In a servo's gear train, this small gear turns with a 47-tooth brass wheel and drives the next wheel. Both run free on a fixed pin. Heights are from the boss on which the gear stands.

- Pin: hardened steel, 2.0 mm.
- Brass wheel to be carried: 1.0 mm thick, hole 3.5 mm, at 0.2 to 1.2 mm. It must not slip, and must run true within 0.02 mm. It may not rub on the boss.
- Driven wheel: steel, 49 teeth, module 0.3, 20°, shift −0.35, face from 1.55 to 3.35 mm, axis 9.0 mm away. Reduction about 4.45:1.
- Another gear turns on the same pin above 3.7 mm.
- 35 mN·m at stall; 2,800 rpm unloaded.
- Greased.
- 50,000 a year.

Eleven teeth give the ratio, shifted by 0.35 module against undercut and topped at 4.08 mm. The tooth force is 35 / 1.65 = 21 N, about 110 MPa in bending. Wear decides the material: each tooth of the smaller gear works more often than one of the wheel, so it is 16MnCr5, hobbed and case-hardened.

The teeth run the whole length. Over the lowest 1.1 mm they are ground down to a stub of 3.53 mm and pressed into the wheel's 3.50 mm hole. Their lands bite into the brass and carry the torque at any angle, with no key. The stub is 0.1 mm longer than the wheel is thick, so only the pinion's steel end touches the boss.

The bore is 2.03 mm, because the press closes it slightly: only 0.37 mm of steel is left under the roots. A length of 3.55 mm leaves running play below the gear above.

The part in build123d (millimetres):

```python
"""First pinion. z = 0 is its underside, which lies 0.1 mm above the boss in the brief's heights."""

import math
from build123d import *

UP = (Align.CENTER, Align.CENTER, Align.MIN)
MESHES = {"motor": (0.3, 9, 47, 0.4), "first": (0.3, 11, 49, 0.35), "second": (0.4, 10, 35, 0.35), "third": (0.4, 14, 39, 0.45)}
PRESSURE_ANGLE = 20
PINION_D = {"motor": 3.52, "first": 4.08, "second": 5.04, "third": 6.74}  # topped to a land of 0.4 module in steel, 0.3 in brass
PINIONS = {name: dict(module=m, teeth=pinion, shift=x, backlash=0.0) for name, (m, pinion, _, x) in MESHES.items()}
GEAR_BORE = {"first": 2.03, "second": 2.03, "third": 2.02}  # the two slim pinions close a little as they are pressed
WHEEL_HOLE = {"first": 3.5, "second": 4.2, "third": 6.0}
STUB_PRESS = 0.03
STUB_D = {name: hole + STUB_PRESS for name, hole in WHEEL_HOLE.items()}
STUB_L = {"first": 1.1, "second": 1.8, "third": 2.2}
PINION_L = {"motor": 2.0, "first": 3.55, "second": 4.4, "third": 6.4}


def polar(radius, angle):
    return radius * math.cos(angle), radius * math.sin(angle)


def toothed(outside, module, teeth, shift, backlash):
    """An involute outline with a tooth on +x."""
    alpha, pitch_r = math.radians(PRESSURE_ANGLE), module * teeth / 2
    base, tip, root = pitch_r * math.cos(alpha), outside / 2, pitch_r - module * (1.25 - shift)
    thickness = module * (math.pi / 2 + 2 * shift * math.tan(alpha)) - backlash

    def half_angle(radius):
        roll = math.acos(min(base / radius, 1))
        return thickness / (2 * pitch_r) + math.tan(alpha) - alpha - math.tan(roll) + roll

    foot, step = base if base > root + 0.03 else root, 2 * math.pi / teeth
    flank = [(r, half_angle(r)) for r in (foot + share * (tip - foot) for share in (0, 0.12, 0.35, 0.68, 1))]
    edges = []
    for middle in (k * step for k in range(teeth)):
        rising, falling = ([polar(r, middle + side * a) for r, a in flank] for side in (-1, 1))
        before, after, following = (polar(root, middle + a) for a in (-flank[0][1], flank[0][1], step - flank[0][1]))
        arcs = [rising[:3], rising[2:], (rising[-1], polar(tip, middle), falling[-1]), falling[2:], falling[:3], (after, polar(root, middle + step / 2), following)]
        edges += [Edge.make_three_point_arc(*arc) for arc in arcs]
        if foot > root:
            edges += [Edge.make_line(before, rising[0]), Edge.make_line(falling[0], after)]
    face = Face(Wire(edges))
    return face if face.normal_at().Z > 0 else -face


name = "first"

with BuildPart() as pinion:
    extrude(toothed(PINION_D[name], **PINIONS[name]), PINION_L[name])
    with BuildSketch(Plane.XZ):
        stub, out = STUB_D[name] / 2, PINION_D[name]
        Polygon((stub - 0.1, 0), (out, 0), (out, STUB_L[name]), (stub, STUB_L[name]), (stub, 0.2), align=None)
    revolve(axis=Axis.Z, mode=Mode.SUBTRACT)
    Cylinder(GEAR_BORE[name] / 2, PINION_L[name], align=UP, mode=Mode.SUBTRACT)

result = pinion.part
```
